A lithium-ion pack stands in the rear housing of a bench-top machine and must stay there when the machine is carried or set down hard. Allow 30 N in any direction, ten times its weight. It gets replaced every few years, by one technician with a hex key, from behind.

The pack is 112 mm wide, 20 thick and 68 high. It stands on the foot of an aluminium angle, with its back against the angle's upright, which is 6 mm thick and can be tapped M4. Its lead leaves the top 30 mm to the left of the middle and must not be pinched. Behind the pack 50 mm are free, and above it 25 mm. The place is dry. Build rate: 200 a year.

One folded strip holds the pack in every direction that the angle leaves open. It is 1.5 mm galvanised steel, laser-cut and bent; in a dry housing the zinc is protection enough.

The strip is 24 mm high and goes round the pack like a hat, with 1 mm to spare at each end. It is 22 mm deep inside, and soft foam tape, 3 mm thick, is stuck inside its long face and fills the 2 mm behind the pack. Its two flanges lie on the upright, each with a 4.5 mm hole 67 mm from the middle, far enough out for a key to pass the pack. Two M4 screws free it from behind.

A tongue, 30 mm wide, rises from the middle and folds 14 mm forward, 12 mm of it over the pack's top with 1 mm to spare, so the pack can't jump out. If 30 N push at its tip, the bend sees 30 x 14 / (30 x 1.5² / 6) = 37 MPa, far below yield. The tongue ends 15 mm from the middle and so clears the lead.

The play is there for the bends, which hold such a width only to about 0.3 mm. With 0.1 mm to spare at each end, the strip could come out at 111.9 mm, narrower than the pack; folded to 114 mm, it is at least 113.7 mm wide inside. With no play in depth or under the tongue, the screws could squeeze the pack. The gap behind the pack comes out between 1.7 and 2.3 mm, so the foam is always pressed and keeps the pack from rattling.

The part in build123d (millimetres):

```python
"""Battery strap. Round the pack, with a tongue over its top.
Drawn in its place in the machine, y to the rear and z up: the pack's middle is at x = 330, the upright's rear face at y = 146, the top of the angle's foot at z = 20."""

from math import atan2, cos, pi, sin
from build123d import *

FRONT = (0, -1, 0)
SIDES = (-1, 1)
BELOW = (Align.CENTER, Align.CENTER, Align.MAX)
CLEAR = {3: 3.4, 4: 4.5, 5: 5.5}  # ISO 273, medium
FLOOR_Z = 11
FLOOR_T = 3
FLOOR_TOP = FLOOR_Z + FLOOR_T
WALL_T = 2
SHEET_T = 1.5
WALL_Y = 138
BEAM_Y = WALL_Y + WALL_T
BEAM_T = 6
BEAM_BACK = BEAM_Y + BEAM_T
BATTERY, BATTERY_X, STRAP_Z = (112, 20, 68), 330, 54
STRAP_PLAY, STRAP_FOAM = 1, 2  # at each end and under the tongue; behind the pack, for foam tape 3 thick, squeezed to 2
STRAP_FIXINGS = [(BATTERY_X + s * (BATTERY[0] / 2 + 11), BEAM_BACK, STRAP_Z) for s in SIDES]


def on(points, way, lift=0):
    """Places at the points, their z along way, lifted along it."""
    return [Plane(Vector(p) + Vector(way) * lift, z_dir=way).location for p in points]


def bore(points, way, d, depth, lift=0):
    """Round holes, sunk from a face that looks along way."""
    with Locations(*on(points, way, lift)):
        Cylinder(d / 2, depth, align=BELOW, mode=Mode.SUBTRACT)


def outline(plane, corners):
    """A polygon; a corner's third number is its radius."""
    with BuildSketch() as sketch:
        with BuildLine():
            Polyline(*[c[:2] for c in corners], close=True)
        make_face()
        for u, v, radius in (c for c in corners if len(c) > 2):
            fillet(sketch.vertices().sort_by_distance((u, v, 0))[0], radius)
    return plane * sketch.sketch


def folded(plane, path, t, radius=None):
    """The section of a bent sheet: path is one face, and the metal lies t to its left."""
    ways = [atan2(b[1] - a[1], b[0] - a[0]) for a, b in zip(path, path[1:])]
    near, far = [], []
    for (u, v), before, after in zip(path, ways[:1] + ways, ways + ways[-1:]):
        turn = (after - before + pi) % (2 * pi) - pi
        reach, middle, r = t / cos(turn / 2), before + turn / 2, radius or t
        near.append((u, v, r + t * (turn > 0)) if turn else (u, v))
        across = (u - reach * sin(middle), v + reach * cos(middle))
        far.append((*across, r + t * (turn < 0)) if turn else across)
    return outline(plane, near + far[::-1])


def across_x(x):
    """The sketch plane (y, z) at x."""
    return Plane.YZ.offset(x)


def across_z(z):
    """The sketch plane (x, y) at z."""
    return Plane.XY.offset(z)


half, face, top = BATTERY[0] / 2 + STRAP_PLAY, BEAM_BACK + BATTERY[1] + STRAP_FOAM, FLOOR_TOP + BEAM_T + BATTERY[2] + STRAP_PLAY
path = [(-half - 17, BEAM_BACK), (-half, BEAM_BACK), (-half, face), (half, face), (half, BEAM_BACK), (half + 17, BEAM_BACK)]
with BuildPart() as strap:
    extrude(folded(across_z(STRAP_Z), [(BATTERY_X + x, y) for x, y in path], SHEET_T), 12, both=True)
    extrude(folded(across_x(BATTERY_X), [(face - 14, top), (face, top), (face, STRAP_Z)], SHEET_T), 15, both=True)
    bore(STRAP_FIXINGS, FRONT, CLEAR[4], SHEET_T)

result = strap.part
```
